The neck joins an ophthalmoscope head to its battery handle, holds the lamp and returns its current. Heights are from its mouth. The handle has a 19 mm collar, a nose needing a 14 mm bore 7 mm deep, and two opposite 1.9 mm lugs reaching radius 7.5, centred about 3.2 mm in when locked. The lamp has an 8 mm flange, a 5.5 mm sleeve and a 1.3 mm key pin reaching radius 3.7; a 1 mm O-ring in the neck grips it, and it must come out by hand. A 5.5 mm long ring on M17 × 0.5 clamps the shell's foot between heights 14 and 15.7; the foot passes a 10 mm collar and is keyed 14 mm apart. A cast base with a 7.97 mm bore starts at 17.2. Behind, a wheel comes down to height 15.5, its face 7.2 mm from the axis. Loads are 0.3 N·m twist and 10 N sideways at height 67. Make 40,000 a year for indoor use.

Because it carries current, a fine thread and a press fit, the neck is turned from C360 brass bar, milled and chromed.

Each lug enters an axial groove and turns into a cross groove. At its end a ramped seat 0.4 mm deep lets the handle's spring draw the lug against the stop, which takes up the play. The cross grooves reach radius 8 and leave 1.5 mm of wall.

The lamp's bore is 5.53 mm. The O-ring groove is 7.1 mm across, so the 1 mm cord is squeezed into 0.8 mm, by 20%. Two reliefs give fingernails room under the flange, and a slot sets the key pin's angle.

The 16 mm shoulder has two flats for the shell and a third 6.4 mm behind the axis, without which it would meet the wheel. The 8 mm stem presses into the base by 0.03 mm. The collar is the weakest section that carries the brow load: 10 N × 55 mm / 89 mm³ gives 6 MPa.

The model, in FreeCAD:

```python
"""Neck."""

import math

import FreeCAD as App
import Part
from FreeCAD import Vector

WALL, PLAY = 1.5, 0.1
SPLIT = -6.5
FOOT_Y = 14
NECK_D, MOUTH_D, MOUTH_L, NECK_L, RELIEF_D = 19, 17.4, 1.8, 6.5, 16.4
THREAD_D = 17
THREAD_Y = (9, 12.2)
COLLAR_D = 10
STEM_D = 8
STEM_Y = (17.2, 22)
SHOULDER_D, SHOULDER_Y, SHOULDER_FLATS, SHOULDER_REAR = 16, FOOT_Y + WALL + 0.2, 14, SPLIT + PLAY  # the ring clamps the housing's foot to it
SOCKET_D, SOCKET_L, SOCKET_EDGE = 14, 7, 0.3  # socket for the 3.5 V twist-lock handle, whose sizes aren't published
LOCK_R, LOCK_Y, LOCK_TURN, ENTRY_D, LOCK_CUT_D = 8, (2.5, 4.5), 45, 3, 6  # its J-grooves, for round lugs 1.9 across that reach to radius 7.5
LOCK_SEAT, RAMP_TURN, SEAT_TURN = 0.4, (62, 67), 69  # depth of the lugs' seats, and the cutter's turn along their 30 degree ramps and at their ends
NOTCH_X, NOTCH_L = (-5.6, -2.1), 0.7
LAMP_D = 5.5
NAIL_X, NAIL_L, NAIL_DEPTH = 4.8, 6, 1.2  # reliefs under the lamp's flange
KEY_W, KEY_R, KEY_L = 1.5, 3.5, 2  # groove for the lamp's pin
LAMP_BORE, GRIP_D, GRIP_Y, GRIP_W = LAMP_D + 0.03, 7.1, 11, 1.5  # the lamp's bore and the groove in it

ORIGIN, AXIS = Vector(0, 0, 0), Vector(0, 1, 0)


def slot(centre, length, width, angle=0):
    """A slot's outline square to the lamp's axis, turned from +x towards +z."""
    r = width / 2
    h = length / 2 - r
    a, b, c, d = Vector(-h, 0, r), Vector(h, 0, r), Vector(h, 0, -r), Vector(-h, 0, -r)
    wire = Part.Wire([
        Part.LineSegment(a, b).toShape(),
        Part.Arc(b, Vector(h + r, 0, 0), c).toShape(),
        Part.LineSegment(c, d).toShape(),
        Part.Arc(d, Vector(-h - r, 0, 0), a).toShape(),
    ])
    return wire.rotated(ORIGIN, Vector(0, -1, 0), angle).translated(centre)


def raised(wire, height):
    """The solid over a closed outline, towards +y."""
    return Part.Face(wire).extrude(AXIS * height)


def neck_profile():
    """The neck's outside as (radius, y), from the stem's end to the mouth."""
    stem, shoulder, collar, thread, relief, neck = (d / 2 for d in (STEM_D, SHOULDER_D, COLLAR_D, THREAD_D, RELIEF_D, NECK_D))
    return [(stem - 0.3, STEM_Y[1]), (stem, STEM_Y[1] - 0.6), (stem, STEM_Y[0]), (shoulder, STEM_Y[0]), (shoulder, SHOULDER_Y), (collar, SHOULDER_Y), (collar, THREAD_Y[1]),
            (thread - 0.5, THREAD_Y[1]), (thread, THREAD_Y[1] - 0.5), (thread, THREAD_Y[0]), (relief, THREAD_Y[0]), (relief, NECK_L),
            (neck - 0.4, NECK_L), (neck, NECK_L - 0.4), (neck, MOUTH_L), (MOUTH_D / 2, 0)]


def turned(angle, radius, y=0):
    """The point at a radius, turned from +x the way the lugs turn."""
    return Vector(radius * math.cos(math.radians(angle)), y, -radius * math.sin(math.radians(angle)))


def seat_section(start, y):
    """The slot that the cutter leaves at y, from the turn start to the seat's end."""
    middle, half = (start + SEAT_TURN) / 2, math.radians(SEAT_TURN - start) / 2
    radius = LOCK_R - LOCK_CUT_D / 2
    return slot(turned(middle, radius * math.cos(half), y),
                2 * radius * math.sin(half) + LOCK_CUT_D, LOCK_CUT_D, 90 - middle)


socket, bore = SOCKET_D / 2, LAMP_BORE / 2

# the handle's spring draws each lug down this ramp and against its groove's end
seat = Part.makeLoft(
    [seat_section(start, LOCK_Y[0] + level * LOCK_SEAT)
     for start, level in ((RAMP_TURN[1], -1), (RAMP_TURN[0], 0), (RAMP_TURN[0], 1))],
    True, True,
)

profile = [Vector(x, y, 0) for x, y in (
    *neck_profile(), (socket + SOCKET_EDGE, 0), (socket, SOCKET_EDGE), (socket, SOCKET_L),
    (bore + SOCKET_EDGE, SOCKET_L), (bore, SOCKET_L + SOCKET_EDGE), (bore, STEM_Y[1]))]
neck = Part.Face(Part.makePolygon(profile + profile[:1])).revolve(ORIGIN, AXIS, 360)

# flats: two key the housing, the third clears the lens wheel
shoulder_l = STEM_Y[0] - SHOULDER_Y
flats = Part.makeCylinder(NECK_D / 2, shoulder_l, Vector(0, SHOULDER_Y, 0), AXIS).cut(
    Part.makeBox(SHOULDER_FLATS, shoulder_l, NECK_D, Vector(-SHOULDER_FLATS / 2, SHOULDER_Y, SHOULDER_REAR))
)
neck = neck.cut(flats)

neck = neck.cut(Part.makeCylinder(GRIP_D / 2, GRIP_W, Vector(0, GRIP_Y - GRIP_W / 2, 0), AXIS))

# entries for the handle's lugs
neck = neck.cut(raised(slot(ORIGIN, 2 * LOCK_R, ENTRY_D), LOCK_Y[1]))

# the lugs turn to the ends of these grooves
inner = LOCK_R - LOCK_CUT_D
middle = LOCK_R - LOCK_CUT_D / 2
y = LOCK_Y[0]
outer_start, outer_end = turned(0, LOCK_R, y), turned(LOCK_TURN, LOCK_R, y)
inner_start, inner_end = turned(0, inner, y), turned(LOCK_TURN, inner, y)
far_tip = turned(LOCK_TURN, middle, y) + turned(LOCK_TURN + 90, LOCK_CUT_D / 2)
near_tip = turned(0, middle, y) + turned(-90, LOCK_CUT_D / 2)
groove = raised(Part.Wire([
    Part.Arc(outer_start, turned(LOCK_TURN / 2, LOCK_R, y), outer_end).toShape(),
    Part.Arc(outer_end, far_tip, inner_end).toShape(),
    Part.Arc(inner_end, turned(LOCK_TURN / 2, inner, y), inner_start).toShape(),
    Part.Arc(inner_start, near_tip, outer_start).toShape(),
]), LOCK_Y[1] - LOCK_Y[0])
for cutter in (groove, seat):
    neck = neck.cut(cutter).cut(cutter.rotated(ORIGIN, AXIS, 180))

# two fingernails reach under the lamp's flange here
for x in (-NAIL_X, NAIL_X):
    neck = neck.cut(raised(slot(Vector(x, SOCKET_L, 0), NAIL_L, ENTRY_D, 90), NAIL_DEPTH))

# groove for the lamp's pin
neck = neck.cut(raised(slot(Vector(0, SOCKET_L, KEY_R / 2), KEY_R + KEY_W, KEY_W, 90), KEY_L))

# notch in the rim
notch = [Vector(NOTCH_X[0] - NOTCH_L, 0, 0), Vector(NOTCH_X[1], 0, 0), Vector(NOTCH_X[1], NOTCH_L, 0), Vector(NOTCH_X[0], NOTCH_L, 0)]
neck = neck.cut(Part.Face(Part.makePolygon(notch + notch[:1])).extrude(Vector(0, 0, NECK_D)))

result = neck.removeSplitter()
Part.show(result)
```
